Each jaw of an engraving vice slides on a dovetail rail. A loose strip on one side has to take up the play as the guide wears.

- Rail flank: bare aluminium, leaning 60° from level and undercut, from 0.7 mm below the bed's top face downward.
- Jaw: its wall is parallel to the flank, 4.05 mm away measured level. The jaw is 35 mm long and reaches 6.7 mm below the bed's top.
- Adjustment: two level M4 set screws with flat tips come through the jaw's wall, 3.4 mm below the bed's top, 5.5 and 29.5 mm from the jaw's inner end.
- The strip must travel with the jaw and not creep out.
- Clamping tilts the jaw and lifts one end of the strip with up to 600 N.
- Dry, with fine chips.
- Two jaws a machine: 1,000 a year.

Brass slides on the bare rail without seizing as aluminium might, and the strip is the cheaper piece to change. I saw the strip from bevelled bar, so its 60° faces need no milling. It is as long as the jaw, 35 mm, and 6.6 mm high, just short of the slot's roof. Measured level it is 3.98 mm thick, which lets it slip in before the screws are set.

On a 60° flank, 600 N of lift means 1,200 N square to the face. If a third of the length carries it, the pressure is 1,200 / (12 × 6.9) = 14 MPa.

A level screw would skid on the sloping back. Two flat-bottomed dimples, 4.3 mm across, give each tip a square seat and also carry the strip along with the jaw. At least 1.3 mm of brass, measured square to the flank, is left behind them.

The part in CadQuery (millimetres):

```python
"""Gib. x and y are from the vice's middle, z from the bench: the bed's top face is at z = 45, the jaw's inner end at y = 1."""

import math
import cadquery as cq

BED_Z = (24, 45)
RAIL_HALF = 21
DOVETAIL, RAIL_LAND, GIB_T = 60, 0.7, 4
JAW_Y = (1, 36)
JAW_Z = (38.3, 78)
GIB_SCREWS_Y, GIB_SCREW_Z, GIB_SEAT = (6.5, 30.5), 41.6, 22.2


def tan(degrees):
    return math.tan(math.radians(degrees))


def flank(z):
    """Half the width of the bed's dovetail at a height."""
    return RAIL_HALF - (BED_Z[1] - RAIL_LAND - z) / tan(DOVETAIL)


def gib_section():
    low, high = JAW_Z[0], BED_Z[1] - 0.1
    return [(-flank(low) - 0.02, low), (-flank(high) - 0.02, high), (-flank(high) - GIB_T, high), (-flank(low) - GIB_T, low)]


dimples = (
    cq.Workplane("ZY", origin=(-GIB_SEAT, 0, 0))
    .pushPoints([(GIB_SCREW_Z, y) for y in GIB_SCREWS_Y])
    .circle(4.3 / 2)
    .extrude(4)
)

result = (
    cq.Workplane("XZ", origin=(0, JAW_Y[1], 0))
    .polyline(gib_section())
    .close()
    .extrude(JAW_Y[1] - JAW_Y[0])
    .cut(dimples)
)
```
